A toy robot's left forearm is a flared gauntlet in two halves, 57 mm long. This is the rear half. Heights are measured up the arm from the middle of its wrist end, on the plane between the halves.

- The hand has a 6.8 mm neck, 1.8 mm long, then a 10.5 mm flange. It turns 90° each way from the pose in which its 4 mm wide lug points forward, and must stop there. The lug reaches 7.45 mm from the axis.
- An O-ring, 7 mm outside with 1.5 mm cord, sits on the hand at 4.6 mm and must give friction.
- The elbow's tang, 19 mm wide and 7 mm deep, enters at the top and ends at 45.5 mm. Its flange, 11.4 mm deep, lies from 53.7 to 55.2 mm.
- The front half has 5 mm bosses at 15 and 40.2 mm, their tips 3 mm forward of the plane. They take 2.3 × 8 mm thread-forming screws with 4.4 mm pan heads, driven from the rear.
- Worst load: 20 N sideways on the hand, 15 mm below the wrist.
- Yearly need: 100,000, for indoor play.

The hand has to be trapped yet turn, so its neck runs in a 7 mm bore shared by the two end walls. The flange behind the 1.6 mm wall keeps it in.

A rib at 4.6 mm holds a 6.56 mm seat. The 7 mm ring is squeezed by about 0.2 mm all round, which gives the friction without adjustment. Two further ribs beside the flange end 2.05 mm from the parting. The lug, 2 mm to each side of its middle, meets one of them after a quarter turn each way.

At the elbow the top wall and a bulkhead 10 mm below it hold the tang. The side load puts about 140 N on the bulkhead, over 7 × 1.3 mm: 16 MPa, which ABS carries.

The half is injection-moulded in ABS. Its screw wells open to the rear, out of sight, and reach past the parting. Each ends in a cup 1 mm deep that locates the front half's boss. A 0.7 mm lip aligns the edges between them.

The part in build123d (millimetres):

```python
"""Left forearm rear, with the parting on z = 0 and its back toward +z.

y points up the arm and is 0 at the elbow end, so that heights above the wrist end are y + 57.
"""

import math
from functools import cache
from build123d import *

WALL = 1.6
SEAM = 0.1  # the outer edge of each half stands back from the parting by this, and shows as a line
LIP_H, LIP_PLAY = 0.7, 0.1  # the half with the screw wells reaches this far past the parting, and seats in a rebate of the other
DRAFT, PIN_DRAFT, BORE_DRAFT = 1.5, 0.75, 0.55
RIB = 1.2
BOSS_D, PILOT_D, CLEAR_D = 5, 1.9, 2.5
WELL_D, WELL_BORE, WELL_FLOOR, WELL_CUP = 7.4, 5, 1.6, 1  # the cup at a well's end locates the boss
LINE_W, LINE_DEEP = 1, 0.5  # panel lines
FOREARM_L = 57
ELBOW_UP = 3.8
KNUCKLE_HALF = 9.5
TANG = 7
BULKHEAD_T = 1.4
LOWER_TANG = 15.3
GAUNTLET_ROWS = [(-52, -17.5, 18, 15.5), (-49, -20.2, 20.8, 17.6), (-42, -20.8, 22, 18.3), (-30, -19.6, 20.8, 17.5), (-15, -16.8, 17.4, 15.3), (-2.5, -14.5, 14.5, 13.2), (0, -12.7, 12.7, 11.6)]
SCOOP_ROWS = [(-44, -18, 20.6, 15.4), (-30, -17, 19.8, 15.2), (-15, -15.3, 16.5, 13.8), (-3, -13.4, 13.4, 12)]
SCOOPS = [[(-9.5, -7), (-11, -21), (-15, -30.5), (-25, -37), (-25, -7)], [(14, -11), (25, -11), (25, -28.5), (16.5, -27)]]
GAUNTLET_LINE = [(-11.6, -24), (-8.8, -19), (-7, -14), (-4.5, -12), (4, -12), (6.5, -14), (9.5, -22), (13, -26.5), (16.8, -27.5)]  # the edge of the tongue on its front
WRIST_ROWS = [(-FOREARM_L, -16, 16, 13.8), (-52, -16.4, 16.4, 14.1), (-46, -16.6, 16.6, 14.2)]
ARM_FULL = 3
FOREARM_SCREWS = [(0, -16.8, 3), (0, -42, 3)]
WRIST_D, WRIST_L, WRIST_FLANGE, WRIST_LUG = 7, 1.8, 10.5, 4
O_RING, O_RING_AT, O_RING_SQUEEZE = (4, 1.5), 4.6, 0.22  # bore and cord; it gives the wrist its friction


def tan(degrees):
    return math.tan(math.radians(degrees))


def polar(at, r, degrees):
    return at[0] + r * math.cos(math.radians(degrees)), at[1] + r * math.sin(math.radians(degrees))


def rect(x0, x1, y0, y1):
    return [(x0, y0), (x1, y0), (x1, y1), (x0, y1)]


def outline(points, z, inset=0, r=0):
    """A closed wire at height z, moved inward by inset. A third number of a point is its own corner radius."""
    turn = math.copysign(1, sum(a[0] * b[1] - a[1] * b[0] for a, b in zip(points, [*points[1:], points[0]])))
    corners = []
    for k, point in enumerate(points):
        before, here, after = (Vector(p[0], p[1], z) for p in (points[k - 1], point, points[(k + 1) % len(points)]))
        a, b = (here - before).normalized(), (after - here).normalized()
        mitre = Vector(0, 0, turn).cross(a + b) / (1 + a.dot(b))
        here, radius = here + mitre * inset, point[2] if len(point) > 2 else r
        if radius:
            convex = math.copysign(1, a.cross(b).Z * turn)
            radius = max(radius - convex * inset, 0.3)
            reach = radius * math.sqrt(mitre.length**2 - 1)
            corners.append((here - a * reach, here + mitre.normalized() * convex * radius * (mitre.length - 1), here + b * reach))
        else:
            corners.append((here,))
    edges = []
    for corner, following in zip(corners, [*corners[1:], corners[0]]):
        edges += [Edge.make_three_point_arc(*corner)] if len(corner) == 3 else []
        edges.append(Edge.make_line(corner[-1], following[0]))
    return Wire(edges)


def pad(points, z0, z1, inset=0, draft=1.0, r=0, bevel=None):
    """The outline at z0, drawn to z1 and narrowing by the draft; bevel is (across, along) at the far end."""
    levels = [(z0, 0), (z1, 0)] if bevel is None else [(z0, 0), (z1 - math.copysign(bevel[1], z1 - z0), 0), (z1, bevel[0])]
    return Solid.make_loft([outline(points, z, inset + more + abs(z - z0) * tan(draft), r) for z, more in levels], ruled=True)


def post(at, tip, root, d, draft=PIN_DRAFT):
    """A round post or core pin along z: d across at its tip, thickening toward its root."""
    plane = Plane((at[0], at[1], tip), z_dir=(0, 0, root - tip))
    if not draft:
        return Solid.make_cylinder(d / 2, abs(root - tip), plane)
    return Solid.make_cone(d / 2, d / 2 + abs(root - tip) * tan(draft), abs(root - tip), plane)


def rib(points, tip, root, r=0):
    """A rib along z: the outline at its tip, thickening toward its root."""
    return pad(points, tip, root, draft=-PIN_DRAFT, r=r)


def box(x0, x1, y0, y1, z0, z1):
    return Solid.make_box(x1 - x0, y1 - y0, z1 - z0, Plane((x0, y0, z0)))


def turned(profile, axis=Axis.Z):
    """A solid of revolution from (radius, place along the axis)."""
    spot = {(0, 0, 1): lambda r, s: (r, 0, s), (1, 0, 0): lambda r, s: (s, r, 0), (0, 1, 0): lambda r, s: (r, s, 0)}[tuple(axis.direction)]
    return Solid.revolve(Face(Wire.make_polygon([spot(*p) for p in profile])), 360, axis)


def stroke(points, width):
    """The outline of a line of that width through the points."""
    ways = [(Vector(b) - Vector(a)).normalized() for a, b in zip(points, points[1:])]
    sides = [Vector(0, 0, 1).cross(a + b) / (1 + a.dot(b)) * width / 2 for a, b in zip([ways[0], *ways], [*ways, ways[-1]])]
    return [(p[0] + k * s.X, p[1] + k * s.Y) for k in (1, -1) for p, s in list(zip(points, sides))[::k]]


def whole(shapes):
    solids = [solid for shape in (shapes if isinstance(shapes, list) else [shapes]) for solid in shape.solids()]
    return solids[0] if len(solids) == 1 else Compound(solids)


def union(first, *others):
    return whole(first.fuse(*others)) if others else first


def less(first, *others):
    return whole(first.cut(*others)) if others else first


def common(first, second):
    return whole(first.intersect(second))


def pair(shape):
    return [shape, shape.mirror(Plane.YZ)]


def floor_of(inset):
    """A half body starts at the seam; the room inside it reaches past the parting."""
    return -LIP_H if inset > 0 else SEAM


def layer(body, top):
    """What lies between the seam and that height."""
    return common(body, box(-100, 100, -100, 300, SEAM, top))


def rebate(form, wall=WALL):
    """The room for the other half's lip. form gives this half's body, moved in by any depth."""
    return common(form((wall - LIP_PLAY) / 2), box(-100, 100, -100, 300, -SEAM, LIP_H))


def lip(form, wall=WALL):
    """What fills the rebate in that body, turned over; it is hollowed together with its shell."""
    return common(layer(form(0), LIP_H + 2 * SEAM), form((wall + LIP_PLAY) / 2)).mirror(Plane.XY.offset(SEAM))


def half_bore(start, way, length, d):
    """A half shell's share of a bore along the parting; its sides run on through the lip."""
    r, plane = d / 2, Plane(start, x_dir=Vector(0, 0, 1).cross(Vector(way)), z_dir=way)
    sides = Wire.make_polygon([(r, 0), (r + 0.05, -2 * LIP_H), (-r - 0.05, -2 * LIP_H), (-r, 0)], close=False)
    return plane * Solid.extrude(Face(Wire([*sides.edges(), Edge.make_three_point_arc((-r, 0), (0, r), (r, 0))])), (0, 0, length))


def smoothed(rows, steps=24):
    """Many rows on curves that pass through the given ones and never overshoot them."""
    spans = [math.hypot(b[0] - a[0], max(abs(v - u) for u, v in zip(a[1:4], b[1:4]))) for a, b in zip(rows, rows[1:])]
    rates = [[(v - u) / h for u, v in zip(a, b)] for a, b, h in zip(rows, rows[1:], spans)]
    slopes = [rates[0], *([2 * p * q / (p + q) if p * q > 0 else 0 for p, q in zip(a, b)] for a, b in zip(rates, rates[1:])), rates[-1]]
    fine = []
    for k, h in enumerate(spans):
        for t in (i / steps for i in range(steps)):
            fine.append([(1 + 2 * t) * (1 - t) ** 2 * a + t * (1 - t) ** 2 * h * p + t * t * (3 - 2 * t) * b + t * t * (t - 1) * h * q
                         for a, b, p, q in zip(rows[k], rows[k + 1], slopes[k], slopes[k + 1])])
    return [*fine, list(rows[-1])]


def row_at(rows, y):
    a, b = next(((a, b) for a, b in zip(rows, rows[1:]) if y <= b[0]), rows[-2:])
    return [u + (v - u) * (y - a[0]) / (b[0] - a[0]) for u, v in zip(a, b)]


def inset_row(rows, y, inset):
    """The row at y, with both sides and the depth moved in square to the surface."""
    near = [(row_at(rows, y + inset * math.sin(k * math.pi / 24)), inset * math.cos(k * math.pi / 24)) for k in range(-11, 12)]
    least, most = (min, max) if inset >= 0 else (max, min)
    return [y, most(r[1] + e for r, e in near), least(r[2] - e for r, e in near), least(r[3] - e for r, e in near), *row_at(rows, y)[4:]]


def lofted(rows, sections, ruled):
    """Lofts the sections (x, z) of the rows; they lean toward the middle, so that both ends have draft."""
    middle, lean = (rows[0][0] + rows[-1][0]) / 2, 2 * tan(1) / (rows[-1][0] - rows[0][0])
    wires = []
    for row, section in zip(rows, sections):
        points = [Vector(x, row[0] + (middle - row[0]) * lean * z, z) for x, z in section]
        wires.append(Wire.make_polygon(points) if ruled else Wire([Edge.make_spline(points, parameters=list(range(len(points)))), Edge.make_line(points[-1], points[0])]))
    return Solid.make_loft(wires, ruled)


def sculpt(rows, full, inset=0, open_ends=(False, False), count=14):
    """A smooth half body through rows (y, x0, x1, depth). full: 2 is an ellipse, 6 nearly square. An open end lets the room run out."""
    fine, floor = smoothed(rows), floor_of(inset)
    y0, y1 = rows[0][0] + (-inset if open_ends[0] else inset), rows[-1][0] - (-inset if open_ends[1] else inset)
    dense = [inset_row(fine, y0 + (y1 - y0) * k / 120, inset) for k in range(121)]
    runs = [0]
    for a, b in zip(dense, dense[1:]):
        runs.append(runs[-1] + math.hypot(b[0] - a[0], max(abs(v - u) for u, v in zip(a[1:], b[1:]))))
    rows = [row_at([[s, *row] for s, row in zip(runs, dense)], runs[-1] * k / (count - 1))[1:] for k in range(count)]
    sections = []
    for k, (y, x0, x1, depth) in enumerate(rows):
        a, b = rows[max(k - 1, 0)], rows[min(k + 1, count - 1)]
        steep = min(math.hypot(1, max(abs(b[1] - a[1]), abs(b[2] - a[2])) / (b[0] - a[0])), 4)
        section = []
        for c, s in (polar((0, 0), 1, 180 * i / 16) for i in range(17)):
            reach = (abs(c) ** full + abs(s) ** full) ** (-1 / full)
            rise = (depth - floor) * s * reach
            section.append(((x0 + x1) / 2 + ((x1 - x0) / 2 - tan(DRAFT) * steep * (rise + floor)) * c * reach, floor + rise))
        sections.append(section)
    return lofted(rows, sections, False)


def recess(body, points, deep=LINE_DEEP, start=5):
    """What is cut away for a sunk panel or a panel line."""
    return less(pad(points, start, 40, draft=0), Pos(0, 0, -deep) * body)


def boss(at, tip, d=BOSS_D, pilot=PILOT_D):
    """A boss that stands on a shell's inside and is cored down to its wall, with a lead-in."""
    return Pos(at[0], at[1], tip) * turned([(pilot / 2 + 0.25, 0), (d / 2 - 0.3, 0), (d / 2, 0.3), (d / 2 + 40 * tan(PIN_DRAFT), 40), (pilot / 2 - 40 * tan(BORE_DRAFT), 40), (pilot / 2, 0.3)])


def well(screw):
    """The body of a screw well; it reaches past the parting to its boss."""
    return Pos(*screw[:2]) * Rot(0, 0, 180 * (screw[0] < 0)) * post((0, 0), -screw[2] - WELL_CUP, 40, WELL_D)


def well_end(screw):
    return common(well(screw), box(screw[0] - 9, screw[0] + 9, screw[1] - 9, screw[1] + 9, -20, 1))


def well_bore(screw):
    """The driver's way in, the screw's hole, and the cup that takes the boss."""
    cup = BOSS_D / 2 + 0.1
    return Pos(screw[0], screw[1], -screw[2]) * turned([(0, -WELL_CUP - 1), (cup, -WELL_CUP - 1), (cup, 0), (CLEAR_D / 2, 0), (CLEAR_D / 2, WELL_FLOOR), (WELL_BORE / 2, WELL_FLOOR),
                                                        (WELL_BORE / 2 + 50 * tan(PIN_DRAFT), 50), (0, 50)])


def bulkhead(low):
    """A wall across the arm, this far above the elbow's axis."""
    return rib(rect(-18, 18, ELBOW_UP + low + 0.05, ELBOW_UP + low + BULKHEAD_T - 0.05), -2, 20)


def tang_notch(low, high):
    return pad(rect(-KNUCKLE_HALF - 0.1, KNUCKLE_HALF + 0.1, ELBOW_UP + low, ELBOW_UP + high), -1, TANG / 2 + 0.05)


@cache
def forearm_form(inset=0):
    scoops = [pad(scoop, -2, 30, -inset, draft=-3) for scoop in SCOOPS]
    return union(less(sculpt(GAUNTLET_ROWS, ARM_FULL, inset, count=16), *scoops), sculpt(SCOOP_ROWS, ARM_FULL, inset, count=6), sculpt(WRIST_ROWS, ARM_FULL, inset, count=4))


def forearm_notches():
    return [tang_notch(-LOWER_TANG - 0.3, 1 - ELBOW_UP), half_bore((0, -FOREARM_L - 1, 0), (0, 1, 0), WRIST_L + 1.6, WRIST_D),
            half_bore((0, O_RING_AT - FOREARM_L - 1.5, 0), (0, 1, 0), 3, O_RING[0] + 2 * (O_RING[1] - O_RING_SQUEEZE))]


@cache
def forearm(back):
    seat, stop = O_RING_AT - FOREARM_L, WRIST_FLANGE / 2 + 0.5
    with BuildPart() as arm:
        add([forearm_form(), lip(forearm_form)] if back else forearm_form())
        if not back:
            add(recess(sculpt(GAUNTLET_ROWS, ARM_FULL, count=16), stroke(GAUNTLET_LINE, LINE_W)), mode=Mode.SUBTRACT)
        inside = [bulkhead(-LOWER_TANG), rib(rect(-7.5, 7.5, seat - 0.65, seat + 0.65), -2, 20)]  # the rib is the O-ring's seat
        inside += pair(rib(rect(stop, stop + RIB, 1 - FOREARM_L, seat), WRIST_LUG / 2 + 0.05, 20)) if back else []  # the hand's lug stops on these
        inside += [well(screw) if back else boss(screw, screw[2]) for screw in FOREARM_SCREWS]
        add(less(forearm_form(WALL), *inside), mode=Mode.SUBTRACT)
        if back:
            add([*map(well_end, FOREARM_SCREWS)])
            add([*map(well_bore, FOREARM_SCREWS)], mode=Mode.SUBTRACT)
        else:
            add(rebate(forearm_form), mode=Mode.SUBTRACT)
        add(forearm_notches(), mode=Mode.SUBTRACT)
    return arm.part


piece = forearm(True)

with BuildPart() as mirrored:
    add(piece)
    mirror(about=Plane.YZ, mode=Mode.REPLACE)

result = mirrored.part
```
